- Top of a robot's right spray arm: it holds a tilting nozzle's spindle and feeds it with liquid at up to 7 bar.
- Datum: the spindle's axis, with the arm below it. "Front" and "back" run along that axis, from the feed's plane. Sizes in mm.
- Arm: a tube of 32 bore that ends 60 below. Its axis lies 3 behind the feed's plane. It has a 3.2 hole inboard and one outboard, both 67.5 below, for the M3 screws that hold this part.
- Spindle: 11.97 diameter, cross-drilled at the feed's plane, with O-rings 8 in front and 8 behind. It has an 18 collar from 12 back.
- Servo on the back, 22 behind the feed: M3 threads 26 below and 9 to each side; a 7 plug 19 below. Torque 2.5 N m.
- The hose ends in a G1/8 fitting inside the tube. A lead also comes up the tube.
- A hand-tight G1/4 flushing plug must face inboard.
- The nozzle tilts 45 each way and sprays throughout. Rain and chemicals; 50 a year.

Liquid, bearing and servo meet here, so I mill one block of acetal. It stands up to wet, and the steel spindle can run in it directly, in a 12.03 mm bore.

A 31.9 mm spigot, 15 long, enters the arm's tube. From its foot a 7 mm bore leads up past the G1/4 port to the spindle. There a gallery of 14.6 mm diameter surrounds the cross hole, so it is fed at every tilt. The gallery's 14 degree ramps let an O-ring slide past without being cut, and the bore's mouth has the same lead-in.

The servo's lead has its own 7 mm bore, 13.5 mm behind the feed. The wall between it and the liquid is thinnest at the G1/4 port, with 3.4 mm. The bore ends in a pocket with an O-ring seat under the servo, so the top has no opening.

Two long M3 screws hold the servo from the front. They stand 18 mm apart, so at 2.5 N m each carries about 140 N.

The model, in build123d:

```python
"""Right wrist, mirrored from the left one.

In the result x runs up, y back and z inboard. The origin is on the spindle's axis, 3 behind the feed's plane.
UP and RIGHT only name +z and +x.
"""

from collections import namedtuple
from functools import cache
from math import acos, atan2, cos, degrees, dist, radians, sin, tan
from build123d import *

Bore = namedtuple("Bore", "at along d depth kind sink", defaults=("through", 0))
PITCH = {2: 0.4, 3: 0.5, 4: 0.7, 5: 0.8, 6: 1, 8: 1.25, 10: 1.5, 12: 1, 20: 2.5, 9.73: 0.907, 13.16: 1.337, 26.44: 1.814}
CLEAR = {2: 2.4, 3: 3.4, 4: 4.5, 5: 5.5, 6: 6.6, 8: 9, 10: 11}
G18 = 9.73
G14 = 13.16
UP = (0, 0, 1)
FORE = (0, -1, 0)
AFT = (0, 1, 0)
RIGHT = (1, 0, 0)
SIDES = (1, -1)  # along z
ON = (Align.CENTER, Align.CENTER, Align.MIN)
BOND = 0.1
UPRIGHT_TUBE = (30, 2)
SLEEVE_TUBE = (35, 1.5)
WRIST_W, WRIST_YS, WRIST_NECK, WRIST_SPIGOT, FLUSH_X = 35, (-16, 19), -60, 15, -44
SPINDLE_D = 12
SPINDLE_COLLAR = (18, 9)
FEED_Y = -3
SERVO_SCREWS = [(-26, 9), (-26, -9)]
LEAD_WAY, LEAD_PORT, PORT_SEAL = (10.5, 7), (-19, 10), (11, 1.5)  # y and diameter, x and diameter: the servo's lead runs inside, and plugs in behind an O-ring


def place(at, z=UP, x=None):
    return Plane(at, x_dir=x, z_dir=z).location


def polar(r, angle):
    return r * cos(radians(angle)), r * sin(radians(angle))


def broken(points):
    """A profile of (r, z) corners; a third number is that corner's chamfer."""
    out = []
    for k, (r, z, *size) in enumerate(points):
        if not size:
            out.append((r, z))
            continue
        for other in (points[k - 1], points[(k + 1) % len(points)]):
            share = size[0] / dist((r, z), other[:2])
            out.append((r + (other[0] - r) * share, z + (other[1] - z) * share))
    return out


def half_section(points):
    """The sketch to revolve about z."""
    with BuildSketch(Plane.XZ) as sketch:
        with BuildLine():
            Polyline(*broken(points), close=True)
        make_face()
    return sketch.sketch


def turned(points):
    with BuildPart() as part:
        revolve(half_section(points), Axis.Z)
    return part.part


def wrap(circles):
    """The outline that a band takes round circles (x, y, r), listed anticlockwise."""
    pairs = list(zip(circles, circles[1:] + circles[:1]))
    normals = [degrees(atan2(b[1] - a[1], b[0] - a[0]) - acos((a[2] - b[2]) / dist(a[:2], b[:2]))) for a, b in pairs]
    touch = lambda c, angle: Vector(c[:2]) + Vector(polar(c[2], angle))
    with BuildSketch() as sketch:
        with BuildLine():
            for k, (a, b) in enumerate(pairs):
                if a[2]:
                    CenterArc(a[:2], a[2], normals[k - 1], (normals[k] - normals[k - 1]) % 360)
                Line(touch(a, normals[k]), touch(b, normals[k]))
        make_face()
    return sketch.sketch.face()


def across(y):
    """A sketch plane square to y: its x and y are the piece's x and z, and it extrudes forward."""
    return Plane.XZ.offset(-y)


def core_of(hole):
    """The drill that goes before a tap or reamer, and its depth to the shoulder."""
    if "tapped" in hole.kind:
        return round(hole.d - PITCH[hole.d] + 0.01, 1), hole.depth + 1.7 * PITCH[hole.d] * ("blind" in hole.kind)
    if "reamed" in hole.kind:
        return round(hole.d - 0.2, 1), hole.depth + 0.8 * ("blind" in hole.kind)
    return hole.d, hole.depth


def drill(holes):
    """Cuts holes into the piece that is being built. Blind ones end in the drill's point."""
    for hole in holes:
        (core, deep), r = core_of(hole), hole.d / 2
        mouth = [(hole.sink / 2, -0.5), (hole.sink / 2, 0), (r, hole.sink / 2 - r)] if hole.sink else [(r, -0.5)]
        step = [(core / 2, hole.depth), (core / 2, deep)] if deep > hole.depth else []
        tip = deep + 0.3 * core * ("blind" in hole.kind)
        add(place(hole.at, hole.along) * turned([(0, -0.5), *mouth, (r, hole.depth), *step, (0, tip)]), mode=Mode.SUBTRACT)


ALONG_Y = Rot(-90, 0, 0)  # lays a round piece's z along +y
UPRIGHT_SEAT, SLEEVE_SEAT = (d - 2 * wall - BOND for d, wall in (UPRIGHT_TUBE, SLEEVE_TUBE))
WRIST_FOOT = WRIST_NECK - WRIST_SPIGOT
SPINDLE_BORE, COLLAR_ROOM = SPINDLE_D + 0.03, SPINDLE_COLLAR[0] + 2
WRIST_HOLES = [Bore((0, WRIST_YS[1], 0), FORE, SPINDLE_BORE, WRIST_YS[1] - WRIST_YS[0], "reamed")]
WRIST_HOLES += [Bore((x, WRIST_YS[1], z), FORE, CLEAR[3], WRIST_YS[1] - WRIST_YS[0]) for x, z in SERVO_SCREWS]
WRIST_RECESSES = [Bore((x, WRIST_YS[0], z), AFT, 6, 5) for x, z in SERVO_SCREWS]
WRIST_FEED = [Bore((WRIST_FOOT, FEED_Y, 0), RIGHT, 7, -WRIST_FOOT - 3), Bore((WRIST_FOOT, FEED_Y, 0), RIGHT, G18, 9, "tapped blind")]
LEAD_HOLE = Bore((WRIST_FOOT, LEAD_WAY[0], 0), RIGHT, LEAD_WAY[1], LEAD_PORT[0] - WRIST_FOOT, "blind")
LEAD_POCKETS = [Bore((LEAD_PORT[0], WRIST_YS[1], 0), FORE, d, depth) for d, depth in ((LEAD_PORT[1], 12.5), (PORT_SEAL[0] + 2 * PORT_SEAL[1], 0.8 * PORT_SEAL[1]))]
SLEEVE_SCREW_X = WRIST_NECK - WRIST_SPIGOT / 2
WRIST_PORTS = [Bore((FLUSH_X, FEED_Y, -WRIST_W / 2), UP, G14, 20, "tapped blind"), *(Bore((SLEEVE_SCREW_X, 0, s * SLEEVE_SEAT / 2), (0, 0, -s), 3, 7.2, "tapped blind") for s in SIDES)]
GALLERY_R, GALLERY_RAMP = 7.3, 14  # it feeds the spindle at every tilt; its two ramps ease the O-ring past the port, in and out
GALLERY_HALF = (GALLERY_R - SPINDLE_D / 2) / tan(radians(GALLERY_RAMP))
LEAD_IN_L = 2.2  # at the bore's mouth, for the O-rings
LEAD_IN_R = SPINDLE_BORE / 2 + LEAD_IN_L * tan(radians(GALLERY_RAMP))


def wrist_outline():
    return wrap([(0, 0, WRIST_W / 2), (WRIST_NECK, WRIST_W / 2, 0), (WRIST_NECK, -WRIST_W / 2, 0)])


@cache
def make_left_wrist():
    """The liquid rises through it, past the flushing plug, into a gallery round the spindle."""
    with BuildPart() as part:
        extrude(across(WRIST_YS[1]) * wrist_outline(), amount=WRIST_YS[1] - WRIST_YS[0])
        with Locations(place((WRIST_FOOT, 0, 0), RIGHT)):
            Cylinder(SLEEVE_SEAT / 2, WRIST_SPIGOT, align=ON)
        drill([Bore((0, WRIST_YS[1], 0), FORE, COLLAR_ROOM, WRIST_YS[1] - SPINDLE_COLLAR[1]), *WRIST_HOLES, *WRIST_RECESSES, *WRIST_FEED, *WRIST_PORTS, LEAD_HOLE, *LEAD_POCKETS])
        add(ALONG_Y * turned([(SPINDLE_D / 2, FEED_Y - GALLERY_HALF), (GALLERY_R, FEED_Y), (SPINDLE_D / 2, FEED_Y + GALLERY_HALF)]), mode=Mode.SUBTRACT)
        add(ALONG_Y * turned([(0, SPINDLE_COLLAR[1] - LEAD_IN_L), (SPINDLE_BORE / 2, SPINDLE_COLLAR[1] - LEAD_IN_L), (LEAD_IN_R, SPINDLE_COLLAR[1]), (0, SPINDLE_COLLAR[1])]), mode=Mode.SUBTRACT)
    return part.part


shape = make_left_wrist()
plane = Plane.XY

with BuildPart() as part:
    add(shape)
    mirror(about=plane, mode=Mode.REPLACE)

result = part.part
```
